A long door in an aircraft's flank turns on a 6 mm carbon tube. Three of these blocks carry the tube, each on a frame. The datum is the tube's axis.

- The frame is 3 mm thick. It has two 4.2 mm holes, 18 and 27 mm from the axis, on a line that falls 15° inboard.
- Two of the three frames are cut away for 11 mm inboard of the axis.
- The skin's inner face is 5.5 mm outboard of the axis.
- A door rib turns on the tube 6 mm from the frame's face.
- For servicing, a rotor arm slides across: from 10 mm inboard, nothing stands more than 1 mm above the axis.
- The tube turns through 90° and slides in endwise at assembly.
- Load: up to 8 N across the tube. Damp and dust get in.
- 720 a year.

The load is small, so the tube can run dry in plastic. PA12 needs no grease that would hold dust, and powder printing makes bearing, arm and pegs in one piece.

The bore is 6.3 mm for the 6 mm tube. The ring round it has a 5 mm radius and clears the skin by 0.5 mm. The block is 5 mm thick, 1 mm short of the turning rib.

Two 4 mm pegs, 3 mm long, enter the frame's holes and set the angle roughly. Their 0.2 mm of play lets the bore stray by 0.1 + 18 x 0.2 / 9 = 0.5 mm, and it has only 0.15 mm round the tube. So a straight 6 mm rod goes through all three bores while the adhesive sets. With 8 N at the axis, the nearer peg carries 8 x 27 / 9 = 24 N, about 2 MPa in shear. Adhesive holds them.

The arm follows the 15° line of the holes, so its top stays below the sliding rotor arm.

The model, in build123d:

```python
"""Door hinge. The tube's axis is z, and the frame's face is z = 0; -x runs inboard, down the 15 degree line of the holes."""

from build123d import *

UP = (Align.CENTER, Align.CENTER, Align.MIN)
PLY = 3
HINGE_WIDTH = 5
DOOR_TUBE = (6, 4)
HINGE_PEGS = (18, 27)


def boss(d, start, end, mode=Mode.ADD):
    run = Vector(end) - Vector(start)
    with Locations(Plane(start, z_dir=run)):
        Cylinder(d / 2, run.length, align=UP, mode=mode)


def pierce(d, *points):
    with Locations(*points):
        Circle(d / 2, mode=Mode.SUBTRACT)


near, far = HINGE_PEGS
with BuildPart() as hinge:
    with BuildSketch():
        Circle(5)
        Rectangle(near, 6, align=(Align.MAX, Align.CENTER))
        with Locations((-(near + far) / 2, 0)):
            SlotCenterToCenter(far - near, 8)
        pierce(DOOR_TUBE[0] + 0.3, (0, 0))
    extrude(amount=-HINGE_WIDTH)
    for reach in HINGE_PEGS:
        boss(4, (-reach, 0, 0), (-reach, 0, PLY))

result = hinge.part
```
